- Two of these on the underside of a floor robot take 19 V DC, about 1 A, from sprung contacts of a dock.
- The contact may land up to 7 mm fore or aft and 10 mm to either side of the plate's middle, and wipes across it at every docking.
- Seat: a flat plastic pedestal, 23 mm fore and aft by 28 mm across, with corners of 2.5 mm. Its floor is 2.2 mm thick.
- Two slots pass through that floor, 9 mm ahead of and behind the middle, each 1.2 × 6.3 mm, the long side across.
- A lead is soldered on from inside the pedestal, after the plate is fixed.
- Damp floors and household dust.
- Needed: 300,000 a year.

A contact that can land 7 mm off one way and 10 mm the other needs a face of at least 14 × 20 mm. I make it 18 × 23 mm, which stays inside the pedestal.

The plate is stamped from 0.4 mm brass C260, which conducts, bends and solders well. A progressive die suits 300,000 a year. Five micrometres of nickel keep the wiped face from tarnishing.

Screws would put heads in the contact's way, so the plate holds itself. A 6 mm tab at each end is bent up through its slot and folded 3 mm inward over the pedestal's floor. The notch round each tab is 8 mm wide and 1.4 mm deep, so the bend starts clear of the plate's edge and the outer face stays flat between the tabs. The folded rear tab also takes the solder, so the lead needs no terminal of its own.

The model, in FreeCAD:

```python
"""Charging plate."""

import math
import FreeCAD as App
import Part
from FreeCAD import Vector

COVER_T = 2.2
PLATE_L = 18
PLATE_W = 23
PLATE_T = 0.4
TAB_W, TAB_FOLD = 6, 3


def polar(r, angle):
    return r * math.cos(math.radians(angle)), r * math.sin(math.radians(angle))


def path(*points):
    """A closed outline of lines in (x, z); a point in a list of its own is the middle of an arc."""
    edges, here, through = [], Vector(points[0][0], 0, points[0][1]), None
    for point in (*points[1:], points[0]):
        if isinstance(point, list):
            through = Vector(point[0][0], 0, point[0][1])
            continue
        end = Vector(point[0], 0, point[1])
        curve = Part.Arc(here, through, end) if through is not None else Part.LineSegment(here, end)
        edges.append(curve.toShape())
        here, through = end, None
    return Part.Face(Part.Wire(edges))


def along_y(section, y0, y1):
    """A section in (x, z), drawn along Y."""
    return section.translated(Vector(0, y0, 0)).extrude(Vector(0, y1 - y0, 0))


def plate_tab(folded):
    """The section of a tab: bent up through its slot, then folded inward over the pedestal's floor."""
    t, x, top = PLATE_T, PLATE_L / 2 - 1.5 * PLATE_T, PLATE_T + COVER_T
    turn = lambda z, r, angle: (x + polar(r, angle)[0], z + polar(r, angle)[1])
    end = top - t + 0.75 * math.pi * t + TAB_FOLD
    tip = [(x + 2 * t, top - t), [turn(top - t, 2 * t, 45)], (x, top + t), (x - TAB_FOLD, top + t),
           (x - TAB_FOLD, top), (x, top), [turn(top - t, t, 45)], (x + t, top - t)]
    return path((x - 0.8, 0), (x, 0), [turn(2 * t, 2 * t, -45)], (x + 2 * t, 2 * t),
                *(tip if folded else [(x + 2 * t, end), (x + t, end)]),
                (x + t, 2 * t), [turn(2 * t, t, -45)], (x, t), (x - 0.8, t))


folded = True

half = PLATE_L / 2

# the lead is soldered to the rear tab from inside the pedestal, once the tabs are folded
plate = Part.makeBox(PLATE_L, PLATE_W, PLATE_T, Vector(-half, -PLATE_W / 2, 0))
plate = plate.makeFillet(1.5, [e for e in plate.Edges if e.BoundBox.ZLength > PLATE_T / 2])
for way in (1, -1):
    plate = plate.cut(Part.makeBox(2.8, 8, PLATE_T, Vector(way * half - 1.4, -4, 0)))

tab = along_y(plate_tab(folded), -TAB_W / 2, TAB_W / 2)
tabs = [tab.rotated(Vector(0, 0, 0), Vector(0, 0, 1), turn) for turn in (0, 180)]

result = plate.multiFuse(tabs).removeSplitter()
Part.show(result)
```
